- Closes the base of a small servo, and backs its motor and angle sensor so that neither can drop or turn.
- Datum: the seam above, middle of the case, up positive, mm.
- Case above: outline 28.7 x 13.5 at the seam, with a rebate 27.32 x 12.12, 0.55 deep. The rebate stops at the four corner posts, radius 1.8 about the screw and peg axes, and over the lead, where the rim stays whole for a width of 4.25.
- Motor at x -5.9: 12 across, 10 over its flats, rear face at -4.0; in its middle a boss 4 x 0.7; tags at y ±3.4 down to -5.0.
- Sensor at x 7.5: 10 wide, rear face at +4.9; tags at x 3.1, within y ±3.2.
- Capacitor at x 1.1 to 4.3, down to -5.1.
- Two 1.4 screws at (-12.8, -5.2) and (12.8, 5.2): heads 2.7 x 1.15, seated at -5.1. The other two corners have 1.6 holes in the case.
- A lead of five 0.85 cores side by side leaves at the +x end; a pull must not reach its joints.
- The car's bay ends at -10. Yearly need: 200,000.

The cover has to push up on two parts at very different heights. It is one ABS moulding, 6.3 mm deep, with the supports moulded in.

- Two low props stand under the motor, either side of its boss and clear of its tags. Two tall ones reach the sensor's edges. All are 0.04 mm too high, so closing the screws clamps both parts.
- The tall props are about 10 mm long and only 1.3 mm thick at the top, so webs tie them to the side walls nearly up to the seam.
- The lead lies in a notch at the seam, which needs no slide in the mould. A bead in it leaves 0.65 mm for the 0.85 mm cores and grips them.
- Corner recesses 1.2 mm deep take the screw heads below the surface. The room steps up over them, which keeps about 1 mm of plastic there.
- A lip, 27.3 x 12.1 mm, locates the cover; two pegs on the free corners lead it on.

CAD program (CadQuery, mm):

```python
"""Bottom cover. Here z = 0 is its base; the seam, the brief's datum, is at z = 6.3."""

from math import radians, tan
import cadquery as cq

CASE_L, CASE_T, CASE_R = 29, 13.8, 0.6
DRAFT = 0.6
H_SEAM_LOW = 6.3
H_SEAM_HIGH = 20.2
INSIDE_R = 0.3
FIT = 0.05  # play of close seats
PLAY = 0.1  # at guides, and where faces must not meet
CRUSH = 0.04  # by which the props press on motor and potentiometer
LEAD_IN = 0.3
LIP_H = 0.5
LIP_T = 0.5
LIP_LEAD_IN = 0.1
OUTPUT_X, PIN_CENTRES = 7.5, 7
MOTOR_CENTRES = 6.4
PIN_X = OUTPUT_X - PIN_CENTRES
MOTOR_X = PIN_X - MOTOR_CENTRES
MIDDLE_H = H_SEAM_HIGH - H_SEAM_LOW
MIDDLE_WALL = 1.35  # from the 29 x 13.8 outline to the room; the cover is set in from that outline, so its walls are 1.2
H_DECK, DECK_T = 18.4, 1.1
H_UNDER_DECK = H_DECK - DECK_T
POT_BOSS_H = 1.1
COVER_WALL = 1.05
EDGE_R = 0.3
FLOOR_T = 1.1
RECESS_DEPTH, RECESS_R = 1.2, 1.55
PROP_T, POT_PROP_T, PROP_W = 1, 1.3, 1.7  # ribs whose crests clamp motor and potentiometer against the deck
POST_X, POST_Y = 12.8, 5.2
SCREWS = [(-POST_X, -POST_Y), (POST_X, POST_Y)]
PEGS = [(-POST_X, POST_Y), (POST_X, -POST_Y)]
POST_R = 1.7
SCREW_HOLE_D = 1.55
PEG_D = 1.45
PEG_L = 1.5
MOTOR_D = 12
MOTOR_L = 15
H_MOTOR_END = H_UNDER_DECK - MOTOR_L
POT_H = 5
H_POT = H_UNDER_DECK - POT_BOSS_H
H_POT_END = H_POT - POT_H
CORE_D, CORES = 0.85, ("#8a5a2b", "#e0a818", "#f0eee8", "#c0281e", "#141414")
NOTCH_W = CORE_D * len(CORES) + 2 * PLAY
NOTCH_DEPTH = CORE_D + FIT
GRIP_R, GRIP_H = 0.5, 0.25  # bead across the notch, which squeezes the cores by a quarter
ON_BASE = (True, True, False)


def lean(height):
    """How far a drafted wall moves in over that height."""
    return height * tan(radians(DRAFT))


def level(z):
    """Horizontal workplane at that height."""
    return cq.Workplane("XY", origin=(0, 0, z))


def corners(radius):
    """Sketch that fills the case's corners, rounded about the posts' axes."""
    side = 6
    return (
        cq.Sketch()
        .rarray(2 * (POST_X - radius) + side, 2 * (POST_Y - radius) + side, 2, 2)
        .rect(side, side)
        .reset()
        .vertices()
        .fillet(radius)
    )


def room(wall, post_r, mouth, floor):
    """The inside of a shell, between its four corner posts, from the height of its mouth to that of its floor."""
    reach = 1.1 * (floor - mouth)  # the posts are rooted behind the floor
    posts = (
        level(mouth + reach)
        .placeSketch(corners(post_r + lean(abs(reach))))
        .extrude(-reach, taper=DRAFT)
    )
    return (
        level(mouth)
        .rect(CASE_L - 2 * wall, CASE_T - 2 * wall)
        .extrude(floor - mouth, taper=DRAFT)
        .faces("<Z")
        .edges()
        .fillet(INSIDE_R)
        .cut(posts)
    )


def lip(wall, post_r, seam):
    """The inner part of four walls, raised above the seam between the posts, with a lead-in"""
    outside = wall - LIP_T
    return (
        level(seam)
        .rect(CASE_L - 2 * outside, CASE_T - 2 * outside)
        .extrude(LIP_H)
        .faces(">Z")
        .edges()
        .chamfer(LIP_LEAD_IN)
        .cut(level(seam).rect(CASE_L - 2 * wall, CASE_T - 2 * wall).extrude(LIP_H))
        .cut(level(seam).placeSketch(corners(post_r + 2 * PLAY)).extrude(LIP_H))
    )


inset = lean(MIDDLE_H)  # it goes on flush from the middle case's drafted walls
outline = (
    cq.Sketch()
    .rect(CASE_L - 2 * inset, CASE_T - 2 * inset)
    .vertices()
    .fillet(CASE_R - inset)
)
cover = (
    level(H_SEAM_LOW)
    .placeSketch(outline)
    .extrude(-H_SEAM_LOW, taper=DRAFT)
    .faces("<Z")
    .edges()
    .fillet(EDGE_R)
    .cut(level(0).placeSketch(corners(RECESS_R)).extrude(RECESS_DEPTH))
)

# Room, with a step over each corner recess
step = RECESS_DEPTH + COVER_WALL
cover = (
    cover.cut(room(MIDDLE_WALL, POST_R, H_SEAM_LOW, step))
    .cut(room(MIDDLE_WALL, RECESS_R + COVER_WALL, H_SEAM_LOW, FLOOR_T))
    .union(lip(MIDDLE_WALL, POST_R, H_SEAM_LOW))
)

# Props under motor and potentiometer
motor_props = (
    cq.Workplane("XY", origin=(MOTOR_X, 0, FLOOR_T))
    .rarray(MOTOR_D - 3 * PROP_T, 1, 2, 1)
    .box(PROP_T, 2 * PROP_W, H_MOTOR_END + CRUSH - FLOOR_T, centered=ON_BASE)
    .faces(">Z")
    .edges("|Y")
    .chamfer(LEAD_IN)
)
prop_h, inside = H_POT_END + CRUSH - FLOOR_T, CASE_T / 2 - MIDDLE_WALL - 2 * PLAY
pot_props = (
    cq.Workplane("XY", origin=(OUTPUT_X + PROP_T, 0, FLOOR_T))
    .rarray(1, 2 * inside - PROP_W, 1, 2)
    .rect(POT_PROP_T + 2 * lean(prop_h), PROP_W)
    .extrude(prop_h, taper=DRAFT)
    .faces(">Z")
    .edges("|Y")
    .chamfer(LEAD_IN)
)
webs = (  # webs that tie the tall props to the walls
    cq.Workplane("XY", origin=(OUTPUT_X + PROP_T, 0, FLOOR_T))
    .rarray(1, 2 * inside, 1, 2)
    .rect(PROP_T, PROP_W)
    .extrude(H_SEAM_LOW - FLOOR_T - 2 * PLAY, taper=DRAFT)
)
cover = cover.union(motor_props).union(pot_props).union(webs)

# Notch and bead that grip the ribbon, screw holes and pegs
notch = cq.Workplane("XY", origin=(CASE_L / 2, 0, H_SEAM_LOW - NOTCH_DEPTH)).box(
    3 * MIDDLE_WALL, NOTCH_W, NOTCH_DEPTH + LIP_H, centered=ON_BASE
)
bead = cq.Workplane(
    "XZ",
    origin=((CASE_L - MIDDLE_WALL - inset) / 2, 0, H_SEAM_LOW - NOTCH_DEPTH + GRIP_H - GRIP_R),
).cylinder(NOTCH_W, GRIP_R)
screw_holes = level(0).pushPoints(SCREWS).circle(SCREW_HOLE_D / 2).extrude(H_SEAM_LOW)
pegs = (
    level(H_SEAM_LOW)
    .pushPoints(PEGS)
    .circle(PEG_D / 2)
    .extrude(PEG_L)
    .faces(">Z")
    .edges()
    .chamfer(LEAD_IN)
)
cover = cover.cut(notch).union(bead).cut(screw_holes).union(pegs)

result = cover
```
